A hand-pulled trigger drives two jaw racks through one upright shaft. This frame holds it all in line. Origin on the shaft's axis, at the frame's underside; x to the rear, z up.

- Shaft: a 4 x 9 x 4 ball bearing below the pinion. A bridge at z = 11, on the -y side, holds the upper one.
- Trigger rail, size 9, against the underside along y = 0: M3 screws at x = -11.5, 8.5 and 28.5. A 200 N pull along x loads it with up to 11 N m, and with 73 N of tooth thrust toward +y.
- Trigger rack: passes on the +y side, from z = 5.5 up. Its carrier needs the room beyond y = 10, from x = -25 to 26.
- Jaw racks: along y, backs at x = ±16, z = 19.5 to 24.5. They need backing if they are pushed away.
- Jaw guide's plate: back face at x = -26, M3 screws at z = 9 and 18.
- Grip: M3 threads at x = 31, y = ±21.

250 a year. Fitters can't adjust meshes.

Every mesh depends on distances within this piece, so I mill it from solid 6061 rather than join plates. Posts, bearing seat and dowel holes are cut from above in one set-up.

The floor is 5 mm thick. The bearing sits 4 mm deep in an 8.99 mm bore, on a 1 mm lip. Under it, two shoulders 1 mm high flank the trigger rail. The one at y = 4.5 takes the tooth thrust, and the rail is pushed against it before tightening. The other stands 0.3 mm clear and only guides the rail in.

A ledge on the -y side rises to z = 11 for the bridge, with two dowels and two M2.5 threads. The +y side stays open for the trigger's rack.

Two posts 6.5 mm wide stand 0.25 mm behind the jaw racks; the front one also takes the guide plate's screws. At the rear a crossbar 49 mm wide carries the trigger's moment to the grip. Hard anodising protects the posts where racks may rub.

The part in FreeCAD (millimetres):

```python
"""Gear frame."""

import math
import FreeCAD as App
import Part
from FreeCAD import Vector

WALL = 2
LEAD_IN = 0.3
PRESS = 0.02  # the dowel holes are reamed this much under size, so that the pins press in
SIDES = (-1, 1)
CLEAR = {2: 2.4, 2.5: 2.9, 3: 3.4, 4: 4.5}
JAW_SHUT = 4  # each jaw stands this far in from its buffer
TRIGGER_STROKE = 22
MODULE = 0.8
GEAR_TEETH = 24
PINION_TEETH = 12
GEAR_R, PINION_R = MODULE * GEAR_TEETH / 2, MODULE * PINION_TEETH / 2
PINION_X = 30
MGN9 = {"rail_w": 9, "pitch": 20, "screw": 3}
BODY_Z = 118
FRAME_SCREWS = [(61, s * 21) for s in SIDES]  # both go into the grip
GUIDE_Z = 135
PLATE_T = 4
POST_SCREWS = (-6, 3)  # heights from the guide's middle
FRAME_Z = BODY_Z + WALL
FRAME_FRONT, FRAME_HALF, FRAME_T, FRAME_R = PLATE_T - PINION_X, 7.5, 5, 5.5
CROSSBAR_X, CROSSBAR_HALF = (27.5, 34.5), 24.5  # takes the trigger's moment straight to the grip
LEDGE_HALF, LEDGE_Y, LEDGE_TOP = 14, -17.5, 11
RACK_BACK, RACK_PLAY = 6.4, 0.25  # each jaw rack runs clear of a post opposite the mesh, which backs it in a hard squeeze
POST_FACE, POST_HALF, POST_TOP, REAR_POST_T = GEAR_R + RACK_BACK + RACK_PLAY, 3.25, 24.5, 4
POSTS = [(FRAME_FRONT, -POST_FACE), (POST_FACE, POST_FACE + REAR_POST_T)]
SHOULDER_H, RAIL_PLAY = 1, 0.3  # two shoulders under the bearing
RAIL_GROOVE = (-MGN9["rail_w"] / 2 - RAIL_PLAY, MGN9["rail_w"] / 2)  # the trigger's rail lies against the shoulder that takes the teeth's thrust; the other only guides it in
BEARING_W = 4
BEARING_LIP = 7.4
BEARING_SEAT = 8.99  # 9 N7
FRAME_PLAN = [  # corners and their radii
    (CROSSBAR_X[1], -CROSSBAR_HALF, 3), (CROSSBAR_X[1], CROSSBAR_HALF, 3), (CROSSBAR_X[0], CROSSBAR_HALF, 3), (CROSSBAR_X[0], POST_HALF, FRAME_R), (LEDGE_HALF, FRAME_HALF, 0), (-LEDGE_HALF, FRAME_HALF, 0),
    (FRAME_FRONT, POST_HALF, 0), (FRAME_FRONT, -POST_HALF, 0), (-LEDGE_HALF, -POST_HALF, FRAME_R), (-LEDGE_HALF, LEDGE_Y, 0), (LEDGE_HALF, LEDGE_Y, 0), (LEDGE_HALF, -POST_HALF, FRAME_R),
    (CROSSBAR_X[0], -POST_HALF, FRAME_R), (CROSSBAR_X[0], -CROSSBAR_HALF, 3)]
BRIDGE_SCREWS = [(s * 10, -13) for s in SIDES]
BRIDGE_DOWELS = [(s * 5, -10) for s in SIDES]
DOWEL_D = 2.5
TRIGGER_SHUT = JAW_SHUT * PINION_R / GEAR_R
TRIGGER_X = 23.5
TRIGGER_RAIL_X = TRIGGER_X - TRIGGER_SHUT + TRIGGER_STROKE / 2
TRIGGER_RAIL_HOLES = [6 + k * MGN9["pitch"] for k in (-1, 0, 1)]  # from the rail's middle, to either side of the bearing


def span(xs, ys, zs):
    """A box between three pairs of coordinates."""
    return Part.makeBox(*(max(p) - min(p) for p in (xs, ys, zs)), Vector(min(xs), min(ys), min(zs)))


def rounded_corners(corners):
    """A polygon whose corners are given with their radii."""
    points = [Vector(x, y, 0) for x, y, _ in corners]
    bends = []
    for i, (_, _, radius) in enumerate(corners):
        corner = points[i]
        if not radius:
            bends.append((corner, corner, corner))
            continue
        back = (points[i - 1] - corner).normalize()
        ahead = (points[(i + 1) % len(points)] - corner).normalize()
        half = back.getAngle(ahead) / 2
        start = corner + back * (radius / math.tan(half))
        middle = corner + (back + ahead).normalize() * (radius / math.sin(half) - radius)
        end = corner + ahead * (radius / math.tan(half))
        bends.append((start, middle, end))
    edges = []
    for i, (start, middle, end) in enumerate(bends):
        if corners[i][2]:
            edges.append(Part.Arc(start, middle, end).toShape())
        edges.append(Part.LineSegment(end, bends[(i + 1) % len(bends)][0]).toShape())
    return Part.Face(Part.Wire(edges))


frame = rounded_corners(FRAME_PLAN).extrude(Vector(0, 0, FRAME_T))
blocks = [span((-LEDGE_HALF, LEDGE_HALF), (LEDGE_Y, -FRAME_HALF), (0, LEDGE_TOP))]
for s, post, flank in zip(SIDES, POSTS, RAIL_GROOVE):
    blocks.append(span(post, (-POST_HALF, POST_HALF), (0, POST_TOP)))
    blocks.append(span((-LEDGE_HALF, LEDGE_HALF), (flank, s * FRAME_HALF), (-SHOULDER_H, 0)))
frame = frame.multiFuse(blocks).removeSplitter().Solids[0]

# the feet of the shoulders and the tops of the posts
rims = [e for e in frame.Edges
        if e.CenterOfMass.z < -SHOULDER_H + 0.01 or e.CenterOfMass.z > POST_TOP - 0.01]
frame = frame.makeChamfer(LEAD_IN, rims)

holes = [Part.makeCylinder(CLEAR[3] / 2, FRAME_T, Vector(x - PINION_X, y, 0)) for x, y in FRAME_SCREWS]
holes += [
    Part.makeCylinder(BEARING_LIP / 2, FRAME_T),
    Part.makeCylinder(BEARING_SEAT / 2, BEARING_W, Vector(0, 0, FRAME_T - BEARING_W)),
    Part.makeCone(BEARING_SEAT / 2, BEARING_SEAT / 2 + LEAD_IN, LEAD_IN, Vector(0, 0, FRAME_T - LEAD_IN)),
]
holes += [Part.makeCylinder(1.25, LEDGE_TOP, Vector(x, y, 0)) for x, y in BRIDGE_SCREWS]
holes += [Part.makeCylinder((DOWEL_D - PRESS) / 2, LEDGE_TOP, Vector(x, y, 0)) for x, y in BRIDGE_DOWELS]
holes += [Part.makeCylinder(MGN9["screw"] / 2, FRAME_T, Vector(TRIGGER_RAIL_X + x - PINION_X, 0, 0))
          for x in TRIGGER_RAIL_HOLES]
holes += [Part.makeCylinder(1.5, -POST_FACE - FRAME_FRONT, Vector(FRAME_FRONT, 0, GUIDE_Z - FRAME_Z + z), Vector(1, 0, 0))
          for z in POST_SCREWS]
for hole in holes:
    frame = frame.cut(hole)

result = frame.removeSplitter()
Part.show(result)
```
